Along a robot's forearm a hose conduit slides through a plastic guide, which must be held out in front of the elbow casing. The casing offers an upright machined pad with two M8 threads, 70 apart and level. From the rear thread, the guide's middle is 270 forward and 71 up on the pad's outer side, its axis rises 24° toward the front, and its two M6 screws stand 102 apart, square to that axis. The conduit's middle is 48 off the guide's foot. A return spring behind the guide pushes it forward along the conduit with up to 232 N. The arm works among weld spatter, and 400 rails a year are wanted.

Pad and guide can share one plane, so the rail is a flat plate with no bend: laser-cut S235, tapped and powder coated.

The spring's 232 N acts 48 mm off the face and bends the plate with 11 N m. The weakest section is at the front M8 hole, where about 70 mm of width is left. At 6.35 thick that gives some 24 MPa. The same thickness holds six turns of the M6 threads, so the guide needs no nuts behind the plate.

The rail stays about 80 deep from the pad forward and then widens into a head that follows the guide's tilted foot. The two M6 holes lie on a line turned by the same 24°, so the guide points along the conduit without a wedge. The corners are rounded by 8 or more, so that a hose doesn't catch on them. The edges between the faces and the rim are still drawn sharp, as the laser leaves them, and could cut a hose which rubs there: they must be rounded by about 1 all round before coating.

The part in CadQuery (millimetres):

```python
"""Far hose rail. x runs forward, y down and z outward from the pad's face. The origin lies on the elbow's axis, and the rear M8 hole at (240, -215)."""

import cadquery as cq

CLAMP_HOLES = [(0, 51), (0, -51)]
THICK = 6.35
RAIL_BOLTS = [(240, -215), (310, -215)]

# A corner's third number is its radius.
OUTLINE = [
    (220, -195, 8),
    (220, -262, 8),
    (440, -290, 20),
    (464, -336, 8),
    (508, -356, 8),
    (560, -238, 8),
    (510, -214, 20),
    (330, -195, 20),
]

rail = cq.Workplane("XY").polyline([(x, y) for x, y, r in OUTLINE]).close().extrude(THICK)
for x, y, r in OUTLINE:
    corner = cq.selectors.NearestToPointSelector((x, y, THICK / 2))
    rail = rail.edges("|Z").edges(corner).fillet(r)

# M8 clearance holes
bolt_holes = cq.Workplane("XY").pushPoints(RAIL_BOLTS).circle(9 / 2).extrude(THICK)

# the two tapped M6 holes of a conduit clamp
clamp_holes = (
    cq.Workplane("XY")
    .transformed(offset=(510, -286, 0), rotate=(0, 0, -24))
    .pushPoints(CLAMP_HOLES)
    .circle(6 / 2)
    .extrude(THICK)
)

result = rail.cut(bolt_holes).cut(clamp_holes)
```
